This is the soft covering of a divider between two watch slots. There are two dividers in each box, so 40,000 a year.

The core is a card 180.5 mm long, 3 mm thick and 33.5 mm high, standing on the floor pad (z = 0). Its two ends butt against velour-covered liners. At mid-length the card has a slot 4 mm wide, open at the foot and 17.5 mm high. There it drops over a covered cross divider, also 4 mm thick.

Watch pillows slide down both faces, in slots 46 mm wide between dividers set 50 mm apart. The top edge is in full view whenever the lid is open, and people's fingers brush it. The box stays indoors.

Pillows rub both faces and the top is on show, so the cloth should have no seam there. I take one piece of 0.5 mm velour, fold it over the top of the card and glue it down both faces.

The fold is a full round, 4 mm across and 35 mm above the floor. That thickness leaves the 46 mm slots that the pillows need at a 50 mm pitch.

The cut edges need no hem. The lower ones end at the floor pad and the end ones at the liners, where they are out of sight. The flat piece is about 71.5 mm wide: two 33 mm legs and the round between them.

Both legs are notched 4 x 17.5 mm at mid-length, in line with the card, so that the divider can drop over its neighbour. All the cuts are made on a steel-rule die.

The part in FreeCAD (millimetres):

```python
"""Watch divider velour."""

import FreeCAD as App
import Part
from FreeCAD import Vector

WIDTH = 335
DEPTH = 200
SKIN = 0.5  # leatherette, velour and base felt
WALL = 6
LINER_CARD, DIVIDER_CARD = 1.5, 3  # greyboard
RIM = WALL + 2 * SKIN  # a wrapped wall
LINER, DIVIDER = LINER_CARD + 2 * SKIN, DIVIDER_CARD + 2 * SKIN
INSIDE = (WIDTH - 2 * RIM, DEPTH - 2 * RIM)
TIER_D = INSIDE[1] - 2 * LINER - SKIN
GRID_H = 35
LONG_DIVIDER = (TIER_D, GRID_H, DIVIDER_CARD)
LONG_HALVING = [(0, 0, 0)]


def velour(length, height, thickness, halvings=()):
    """Cloth turned over the top of a strip and down both its faces."""
    inner = thickness / 2
    outer = inner + SKIN
    spring = height - outer
    x = -length / 2
    profile = Part.Wire([
        Part.makeLine(Vector(x, -outer, 0), Vector(x, -outer, spring)),
        Part.Arc(
            Vector(x, -outer, spring), Vector(x, 0, height), Vector(x, outer, spring)
        ).toShape(),
        Part.makeLine(Vector(x, outer, spring), Vector(x, outer, 0)),
        Part.makeLine(Vector(x, outer, 0), Vector(x, inner, 0)),
        Part.makeLine(Vector(x, inner, 0), Vector(x, inner, spring)),
        Part.Arc(
            Vector(x, inner, spring), Vector(x, 0, height - SKIN), Vector(x, -inner, spring)
        ).toShape(),
        Part.makeLine(Vector(x, -inner, spring), Vector(x, -inner, 0)),
        Part.makeLine(Vector(x, -inner, 0), Vector(x, -outer, 0)),
    ])
    cloth = Part.Face(profile).extrude(Vector(length, 0, 0))
    corner = Vector(-DIVIDER / 2, -DIVIDER / 2, -height / 2)
    for at in halvings:
        cloth = cloth.cut(Part.makeBox(DIVIDER, DIVIDER, height, corner + Vector(*at)))
    return cloth


result = velour(*LONG_DIVIDER, LONG_HALVING)
Part.show(result)
```
